This is the lower half of a drone's motor housing. It clamps the arm tube, holds the speed controller and sheds its heat. Datum: motor axis at tube height, x outward along the arm, z up.

- Tube: 30 mm, along x, ending at x = -40.
- Upper half: 72 mm round, joined at z = 0 over a 1 mm sponge gasket squeezed to 0.5. Four M3 screws come down at x = -67 and -58, y = ±21.5; two M3 x 25 go up at (0, ±30), heads at z = -18.
- Controller: 61 mm round, z = -4.5 to 8, flat at x = -28. Its 40 x 28 heat spreader reaches down to z = -15.5.
- Below, at z = -18: a nozzle hanger on M3 at (0, ±19.5), and a guard on M3 at radius 30, ±35° from x.
- A lamp lead leaves downward at x = -36.

Thrust peaks at 111 N upward. Chemicals and washing. 3,600 a year.

The case must clamp, seal and cool at once, so it is metal: A380, die-cast, which at 3,600 a year gives the half barrel, drum and screw bosses in one shot. The walls are 2.5 mm and drafted. The drum narrows from 72 mm at the joint to a smaller floor at z = -18, whose inside at -15.5 meets the heat spreader.

The tube seat is cast to the tube's 30 mm and narrows to a 21 mm passage for the leads. Each rim stands 0.35 mm off the joint plane, which leaves the gasket 0.7 mm when the seats touch the tube. Heels outside the four clamp screws, and pads round the two long ones, stand closer, at 0.1 mm. They meet their partners once the tube is gripped, which takes the gasket to 0.5 mm, so overtightening can't keep bending the flanges. Casting scatters by about 0.1 mm in each half, which could use up the 0.2 mm between the heels and leave the tube loose. In both halves, heels and pads are therefore cast 0.3 mm proud and milled to 14.9 mm from the bottom of the seat, which locates the part for that cut.

Solid posts take the long screws and the threads for guard and hanger. All holes are drilled and tapped in a jig. One 3 mm hole passes the lamp lead; another, at x = -22.5, drains water. Masked paint protects the outside.

CAD program (CadQuery, mm):

```python
"""Controller case."""

import math
import cadquery as cq

CLEAR = {3: 3.4, 4: 4.5, 5: 5.5}
PITCH = {3: 0.5, 4: 0.7, 5: 0.8}
TUBE_D = 30
TUBE_END = 40  # short of the motor's axis
DRUM_R = 36
CAST_WALL = 2.5
SPLIT = 0.35
HEEL_GAP, HEEL_Y, HEEL_W, PAD_D = 0.1, 25, 1.6, 6  # the clamp screws squeeze the tube until the heels meet, before the shell yields
BARREL_R, BARREL_X, FLANGE_T = 17.5, -78, 5
UNIT_SCREW_XS, UNIT_SCREW_Y = (-67, -58), 21.5
UNIT_SCREWS = [(x, y) for x in UNIT_SCREW_XS for y in (-UNIT_SCREW_Y, UNIT_SCREW_Y)]
CASE_SCREWS = [(0, -30), (0, 30)]  # from below: they shut the drum, and hand the thrust to both halves
CASE_Z, CASE_FLOOR_R = -18, 27
GUARD_SCREW_R, GUARD_STEP = 30, 35
LAMP_HOLE_X = -36
WEEP_X = -22.5  # drains the case round its potted controller
SOCKET_SCREW_Y = 19.5


def polar(r, angle):
    return r * math.cos(math.radians(angle)), r * math.sin(math.radians(angle))


def outline(points):
    """A sketch through points; a third number rounds that corner."""
    corners = [(p[0], p[1]) for p in points]
    sketch = cq.Sketch().polygon([*corners, corners[0]])
    for x, y, r in (p for p in points if len(p) == 3):
        sketch = sketch.vertices(cq.selectors.NearestToPointSelector((x, y, 0))).fillet(r).reset()
    return sketch


def turned(profile, at=(0, 0, 0)):
    """Revolves (radius, height) points about an upright axis."""
    return cq.Workplane("XZ", origin=at).placeSketch(outline(profile)).revolve(360, (0, 0), (0, 1))


def rods(points, z, d, length):
    return cq.Workplane("XY", origin=(0, 0, z)).pushPoints(points).circle(d / 2).extrude(length)


def tapped(at, d, thread, drilled):
    """A blind tapped hole with its drill's point."""
    core = (d - PITCH[d]) / 2
    return turned([(0, 0), (d / 2, 0), (d / 2, thread), (core, thread), (core, drilled), (0, drilled + core * 0.6)], at)


GUARD_SCREWS = [polar(GUARD_SCREW_R, a) for a in (-GUARD_STEP, GUARD_STEP)]
SOCKET_SCREWS = [(0, -SOCKET_SCREW_Y), (0, SOCKET_SCREW_Y)]
FLANGE_HALF = [(BARREL_X, 19.5, 2), (-72.5, 26, 4), (-53, 26, 4), (-47, 20.5, 6), (-38, 21, 20), (-20, 29)]


def clamp_barrel():
    """Half of the tube clamp, with the flanges that flare into the drum."""
    barrel = (
        cq.Workplane("XZ")
        .polyline([(BARREL_X + 1.5, 0), (BARREL_X + 1.5, BARREL_R), (-28, BARREL_R), (-28, 0)])
        .close()
        .revolve(360, (0, 0), (1, 0))
    )
    half = (
        cq.Workplane("XZ")
        .polyline([(BARREL_X + 1.5, 0), (BARREL_X + 2.5, -20), (0, -20), (0, 0)])
        .close()
        .extrude(30, both=True)
    )
    flange = [*FLANGE_HALF, *((p[0], -p[1], *p[2:]) for p in reversed(FLANGE_HALF))]
    drafted = [(p[0] + 0.2 * (p[0] == BARREL_X), p[1] - math.copysign(0.2, p[1]), *p[2:]) for p in flange]
    flanges = (
        cq.Workplane("XY")
        .placeSketch(outline(flange), outline(drafted).moved(cq.Location((0, 0, -FLANGE_T))))
        .loft(ruled=True)
    )
    return barrel.intersect(half).union(flanges)


def tube_seat():
    """The seat for the tube, and the way for the leads into the drum."""
    return (
        cq.Workplane("XZ")
        .polyline([
            (BARREL_X - 1, 0), (BARREL_X - 1, TUBE_D / 2), (-TUBE_END, TUBE_D / 2),
            (1 - TUBE_END, 10.5), (-24, 10.5), (-24, 0),
        ])
        .close()
        .revolve(360, (0, 0), (1, 0))
    )


def stop_pads():
    """Heels behind the clamp screws and pads round the case screws stand out of the rim, and set the gasket's squeeze."""
    x0, x1 = UNIT_SCREW_XS
    heels = (
        cq.Workplane("XY", origin=(0, 0, -HEEL_GAP))
        .pushPoints([((x0 + x1) / 2, s * HEEL_Y) for s in (1, -1)])
        .slot2D(x1 - x0 + PAD_D, HEEL_W)
        .extrude(-1)
    )
    return heels.union(rods(CASE_SCREWS, -HEEL_GAP, PAD_D, -1))


CASE_FLOOR = CASE_Z + CAST_WALL

case_body = clamp_barrel().union(
    turned([(0, 0), (DRUM_R, 0), (DRUM_R - 0.4, -6, 3), (CASE_FLOOR_R, CASE_Z, 3), (0, CASE_Z)])
)
for x, y in GUARD_SCREWS + CASE_SCREWS:
    case_body = case_body.union(turned([(0, -1), (3.9, -1), (3.3, CASE_Z), (0, CASE_Z)], (x, y, 0)))

case = case_body.cut(
    turned([
        (0, 0), (DRUM_R - CAST_WALL, 0), (DRUM_R - CAST_WALL - 0.4, -5.2, 1.5),
        (CASE_FLOOR_R - 1.3, CASE_FLOOR, 1.5), (0, CASE_FLOOR),
    ])
)

# posts
for x, y in GUARD_SCREWS:
    post = turned([(0, -5), (3.6, -5), (4, CASE_Z + 1), (0, CASE_Z + 1)], (x, y, 0))
    case = case.union(post.intersect(case_body))
for x, y in CASE_SCREWS:
    post = turned([(0, 0), (3.9, 0), (4.6, CASE_Z + 1), (0, CASE_Z + 1)], (x, y, 0))
    case = case.union(post.intersect(case_body))
for x, y in SOCKET_SCREWS:
    case = case.union(turned([(0, CASE_Z + 1), (3.7, CASE_Z + 1), (3.2, CASE_Z + 10), (0, CASE_Z + 10)], (x, y, 0)))

# tube seat, split face and stops
case = case.cut(tube_seat())
case = case.cut(cq.Workplane("XY", origin=(-20, 0, -SPLIT)).rect(140, 100).extrude(30 + SPLIT))
case = case.union(stop_pads())

# screw, lamp and weep holes
case = case.cut(rods(CASE_SCREWS, 0, CLEAR[3], CASE_Z))
case = case.cut(rods(UNIT_SCREWS, 0, 3, -(FLANGE_T + 1)))
for x, y in GUARD_SCREWS:
    case = case.cut(tapped((x, y, CASE_Z), 3, 8, 10))
case = case.cut(rods(SOCKET_SCREWS, CASE_Z, 3, 11))
case = case.cut(rods([(LAMP_HOLE_X, 0), (WEEP_X, 0)], 0, 3, CASE_Z))

result = case
```
